On top of a ball launcher's head sits a ventilated storey that holds the motor driver board. Datum: pan axis at the head's underside, x forward, h up, mm.

- Head covers: roof opening x -121 to 15, half width 46.2, roof top at h 120. Inside, a ledge at h 114 runs along both sides from x -112 to 10, with 2.7 of height above it. The covers close from the sides.
- Driver board: 70 x 82, centred at x -80, hung with its upper face at h 133.5, holes on 62 x 74. Its motor drivers need moving air.
- Cap above: stands at h 145, with 2.9 mm screws from below at (-64, ±34).
- Tilt motor below, fixed: x -62 to -20 within a half width of 28, top at h 114.7.
- A tilting motor swings down through the front: keep x above -39 free over a half width of 35.
- A flap 54 wide closes that gap. Its tail slides on this piece's top edge at x -50 and dips ahead of it.
- Stray balls must not reach the board.
- 2,000 a year.

The motor's path decides the plan: a box behind x -39, with two narrow arms running forward beside the gap. It is moulded in ABS with a 2.5 mm wall.

Flanges 2.5 mm thick along both sides rest on the covers' ledges and are trapped when the covers close, so no screws are needed there. A lip at the back lies over the covers' rear edge.

The board hangs from four bosses under the roof. Seventeen slots, 2.4 x 13 mm, in each side stand level with it. A 28 mm hole in the roof lets the warm air rise into the cap. One slide in the mould forms each row of slots.

At x -50 the roof ends in a sill for the flap's tail, and ahead of it an opening 58 mm wide lets the flap dip. A rib under the sill screens the board behind it from that opening. The board's front 5 mm stands ahead of the rib, and there only the flap keeps balls off it.

CAD program (build123d, mm):

```python
"""Vent tier."""

import math
from functools import cache
from build123d import *

WALL, THIN = 2.5, 2
DRAFT, FINE = 1, 0.6  # degrees: on walls; on bosses, ribs and bores
CLEAR_3 = 3.4
PILOT = 2.1
BOSS_D = 6
BOX_H = 120
BOX_Y = 55
TIER_X0, TIER_X1, TIER_Y, TIER_FOOT, TIER_TOP, TIER_NOSE_R = -120, 14, 46, 114, 145, 20
NOTCH_X = -39
TIER_NOTCH_Y = 37
SHUTTER_Y = 27
SILL_X = -50
TIER_LIP = (6, 3)
TIER_VENT_X, TIER_VENT_H, TIER_VENT_PITCH, TIER_VENTS, TIER_VENT_SIZE = -60, 133, 5.8, 17, (2.4, 13)
CAP_SCREWS = [(-64, -34), (-64, 34)]
DRIVER_AT = (-80, 0, 133.5)
DRIVER_PITCH = (62, 74)
ADD, CUT, KEEP = Mode.ADD, Mode.SUBTRACT, Mode.INTERSECT
UP = (Align.CENTER, Align.CENTER, Align.MIN)


def outline(*corners):
    """A polygon; a corner (x, y, radius) is rounded."""
    with BuildSketch() as sketch:
        Polygon(*[c[:2] for c in corners], align=None)
        for radius in {c[2] for c in corners if len(c) > 2 and c[2]}:
            fillet([v for v in sketch.vertices() if any(c[2:] == (radius,) and math.dist(c[:2], (v.X, v.Y)) < 1e-6 for c in corners)], radius)
    face = sketch.face()
    return face if face.normal_at().Z > 0 else -face


def symmetric(*half):
    """An outline from its corners on one side of the x axis."""
    return outline(*half, *[(c[0], -c[1], *c[2:]) for c in half[::-1] if c[1]])


def oblong(x0, x1, y0, y1, radius=0):
    return outline((x0, y0, radius), (x1, y0, radius), (x1, y1, radius), (x0, y1, radius))


def inset(profile, by):
    if not by:
        return profile
    face = Face(profile.outer_wire().offset_2d(-by, kind=Kind.INTERSECTION))
    return face if face.normal_at().Z > 0 else -face


def grid(centre, pitch_x, pitch_y):
    return [(centre[0] + a * pitch_x / 2, centre[1] + b * pitch_y / 2) for a in (-1, 1) for b in (-1, 1)]


def lean(height, draft=DRAFT):
    """How far a drafted wall leans over that height."""
    return height * math.tan(math.radians(draft))


def rise(profile, z0, z1, mode=ADD, draft=DRAFT, plane=Plane.XY):
    """Extrudes a profile from z0 to z1; it narrows toward z1 by the draft."""
    way = (0, 0, abs(z1 - z0))
    solid = Solid.extrude_taper(profile, way, draft) if draft else Solid.extrude(profile, way)
    add(plane.location * Pos(0, 0, z0) * (solid if z1 > z0 else solid.mirror(Plane.XY)), mode=mode)


def posts(places, d, tip, root, mode=ADD, draft=FINE, plane=Plane.XY):
    """Drafted bosses or cored holes, d across at the tip and wider toward the root."""
    length = abs(root - tip)
    with Locations(*[plane.location * Location((x, y, tip), (0 if root > tip else 180, 0, 0)) for x, y in places]):
        Cone(d / 2, d / 2 + lean(length, draft), length, align=UP, mode=mode)


def rounds(places, d, z0, z1, mode=ADD, plane=Plane.XY):
    with Locations(*[plane.location * Pos(x, y, min(z0, z1)) for x, y in places]):
        Cylinder(d / 2, abs(z1 - z0), align=UP, mode=mode)


def holes(places, d, z0, z1, plane=Plane.XY):
    rounds(places, d, z0, z1, CUT, plane)


def tier_form(wall):
    with BuildPart() as form:
        rise(inset(symmetric((TIER_X0, -TIER_Y, 5), (TIER_X1, -TIER_Y), (TIER_X1, -TIER_NOTCH_Y), (NOTCH_X, -TIER_NOTCH_Y, 6)), wall), TIER_FOOT, TIER_TOP + 1)
        rise(inset(outline((TIER_X0 + 0.5, 100), (TIER_X1 + 0.3, 100), (TIER_X1 + 0.3, TIER_TOP, TIER_NOSE_R), (TIER_X0 - 0.5, TIER_TOP, 5), (TIER_X0 - 0.5, TIER_FOOT - 5)), wall), -BOX_Y, BOX_Y, KEEP, 0, Plane.XZ)
    return form.part


DRIVER_SCREWS = grid(DRIVER_AT, *DRIVER_PITCH)


@cache
def vent_tier_room():
    with BuildPart() as room:
        add(tier_form(WALL))
        rise(oblong(NOTCH_X - 6, TIER_X1 - 4, -TIER_Y + 5, TIER_Y - 5), TIER_FOOT, BOX_H + 2)  # clears the tilt motor
        rise(oblong(SILL_X - THIN - 0.2, SILL_X + 1, -TIER_NOTCH_Y, TIER_NOTCH_Y), TIER_TOP, DRIVER_AT[2] + 2, CUT, FINE)  # a rib under the sill screens the driver board behind it
        rise(inset(oblong(SILL_X, NOTCH_X + 2, -SHUTTER_Y - 2, SHUTTER_Y + 2), -lean(TIER_TOP - TIER_FOOT)), TIER_FOOT, TIER_TOP)  # the shutter dips through here
        posts(DRIVER_SCREWS, BOSS_D, DRIVER_AT[2], TIER_TOP, CUT)
        posts(DRIVER_SCREWS, PILOT, TIER_TOP - WALL, DRIVER_AT[2])
    return room.part


with BuildPart() as tier:
    add(tier_form(0))
    for side in (-1, 1):  # flanges that the covers trap
        rise(oblong(TIER_X0 + 8, TIER_X1 - 4, *sorted((side * (TIER_Y - 1), side * (TIER_Y + 4.5)))), TIER_FOOT, TIER_FOOT + WALL, draft=0)
    rise(oblong(TIER_X0 - TIER_LIP[0], TIER_X0 + 1.5, 5.5 - TIER_Y, TIER_Y - 5.5, 1), BOX_H + 0.2, BOX_H + TIER_LIP[1])  # lip over the covers' rear edge
    add(vent_tier_room(), mode=CUT)
    for side in (-1, 1):
        with BuildSketch(Plane.XZ.offset(side * TIER_Y)):
            with Locations((TIER_VENT_X, TIER_VENT_H)):
                with GridLocations(TIER_VENT_PITCH, 0, TIER_VENTS, 1):
                    Rectangle(*TIER_VENT_SIZE)
        extrude(amount=-side * (WALL + 0.6), mode=CUT)
    holes(CAP_SCREWS, CLEAR_3, TIER_TOP - WALL, TIER_TOP)
    holes([(DRIVER_AT[0] - 2, 0)], 28, TIER_TOP - WALL, TIER_TOP)  # warm air rises into the cap

result = tier.part
```
